A telescopic column that carries a robot arm needs a foot between its lowest tube and a concrete floor.

- The tube is 110 mm square and stands on the foot's centre. Its end has four M8 threads, 22 mm deep, at x and y = ±47.5 mm.
- Two 4 mm dowels stand 8 mm out of the tube's end at (51, −37) and (−51, 37). Their distance scatters by ±0.14 mm. They only lead the foot into place.
- Four M12 floor anchors hold the foot. Their places are free within a 350 mm square.
- The underside lies flat on the floor, with nothing standing out.
- An emergency stop tilts the column with 700 Nm, in any direction.
- The hall is damp, with splashes.
- 1000 a year.

Stiffness and a flat underside decide this part, so it is one 20 mm steel plate, 315 mm square, laser-cut, drilled and powder coated. That leaves room to spare in the 350 mm square.

The anchor holes are 14 mm and stand 270 mm apart. Tilted toward one side, two anchors share 700 / 0.27 = 2.6 kN. With 80 mm from anchor to tube face, the plate bends with 207 Nm, which is about 10 MPa over its 315 × 20 mm section.

The tube's M8 screws come from below in countersinks, so their heads stay out of the floor's way and their cones centre the foot. M8 x 40 screws reach 20 mm into the threads.

The dowel holes are blind, 9 mm deep and 4.3 mm wide. That gives ±0.3 mm between the two, more than their scatter. Once the countersinks have centred the foot, each dowel has 0.15 mm all round, and the scatter takes 0.07 mm of it, or 0.14 mm if one dowel has it all, so they can't fight the countersinks. This holds for bare holes only: a powder coat of 0.08 mm would take half the play, so both holes are plugged while the foot is coated, and filled with grease against rust before the foot goes on.

The part in build123d (millimetres):

```python
"""Foot."""

from build123d import *

class Sizes:
    def __init__(self, **sizes):
        vars(self).update(sizes)


CLEAR = {2: 2.4, 2.5: 2.9, 3: 3.4, 4: 4.5, 5: 5.5, 6: 6.6, 8: 9, 10: 11}
SINK = 2.24  # ISO 10642 head over thread size
INNER = 110
CORNER = 5
LAND_WALL = 7.5
PORT_EDGE = 5.5
INNER_PORT = 47.5
TUBE_DOWEL = Sizes(d=4, length=16, inset=16, inner=(51, 37), seat=9, travel=1)  # two at the tube's end, half in the tube; the foot's holes for them are both round, so travel isn't used here
FOOT = Sizes(side=315, thick=20, anchors=270, anchor=14, dowel=4.3)
FLIP = Rot(180, 0, 0)


def square_of(half, z=0):
    return [(x, y, z) for x, y in ((half, half), (-half, half), (-half, -half), (half, -half))]


def section(points):
    """Half section of a round piece, from (radius, z) corners."""
    with BuildSketch(Plane.XZ) as sketch:
        Polygon(*points, align=None)
    return sketch.sketch


def turned(points):
    with BuildPart() as part:
        revolve(section(points), Axis.Z)
    return part.part


def ports(side, z=0):
    return square_of(INNER_PORT if side == INNER else side / 2 - PORT_EDGE, z)


def dowel_spots(side, z=0):
    x, y = TUBE_DOWEL.inner if side == INNER else ((side - LAND_WALL) / 2, side / 2 - TUBE_DOWEL.inset)
    return [(x, -y, z), (-x, y, z)]


def sink(m, points, flip=False):
    with Locations(*[Pos(p) * FLIP if flip else Pos(p) for p in points]):
        add(turned([(0, 0), (SINK * m / 2, 0), (CLEAR[m] / 2, (CLEAR[m] - SINK * m) / 2), (CLEAR[m] / 2, -30), (0, -30)]), mode=Mode.SUBTRACT)


def plate_outline(side, corner=CORNER):
    with BuildSketch() as outline:
        RectangleRounded(side, side, corner)
    return outline.sketch


with BuildPart() as part:
    extrude(plate_outline(FOOT.side, 20), FOOT.thick)
    with Locations(*square_of(FOOT.anchors / 2)):
        Hole(FOOT.anchor / 2)
    sink(8, ports(INNER), flip=True)
    with Locations(*dowel_spots(INNER, FOOT.thick)):  # the dowels lead it into place, and the countersunk screws centre it
        Hole(FOOT.dowel / 2, TUBE_DOWEL.seat)

result = part.part
```
